- Job: closes one end of a laser's pump reflector, so that lamp light goes back to the crystal.
- It stands upright in a water-filled pocket, 34.2 wide and 44.2 high, against the end of the reflector.
- The pocket's upright corners have a radius of 7.5 and begin 0.5 mm before the reflector's end. Nothing else holds the part lengthwise.
- Two quartz tubes, 12 in diameter, pass through it, 7 mm above and 7 mm below its centre.
- Two water jets, 3.3 in diameter, must pass 8.5 mm to each side of the centre.
- Environment: deionised water at 2 bar, equal on both faces, and strong lamp light.
- 400 a year.

With equal pressure on both faces the part carries almost nothing, so a thin sheet will do. I laser cut it from 0.76 mm brass, tumble off the burrs, then plate it with nickel and gold for reflection in water.

The outline is 33.6 x 43.6 mm, 0.6 less than the pocket each way. At the plate's outer face the rounded corners already take 0.1 mm from each side, and the plate still drops in. If the flow pushes it outward, the corners narrow and stop it after about 0.8 mm, so it needs no fastening.

The tube holes are 12.6 mm, which lets the quartz float without touching hard on both sides. They leave a web of 14 - 12.6 = 1.4 mm between them, which cuts well in this sheet. Two 3.3 mm holes let the water jets through.

CAD program (CadQuery, mm):

```python
"""End reflector, drawn lying flat: its height runs along y, and the face against the reflector is at z = 0."""

import cadquery as cq

FOCUS = 7
END_REFLECTOR_SIZE, END_REFLECTOR_HOLE = (33.6, 43.6, 0.76), 12.6
BYPASS_X, BYPASS_D = 8.5, 3.3  # a fifth of the water washes the reflector

plate = (
    cq.Workplane("XY")
    .box(*END_REFLECTOR_SIZE, centered=(True, True, False))
    .faces(">Z")
    .workplane(origin=(0, 0, 0))
    .pushPoints([(0, -FOCUS), (0, FOCUS)])
    .hole(END_REFLECTOR_HOLE)
    .faces(">Z")
    .workplane(origin=(0, 0, 0))
    .pushPoints([(-BYPASS_X, 0), (BYPASS_X, 0)])
    .hole(BYPASS_D)
)

result = plate
```
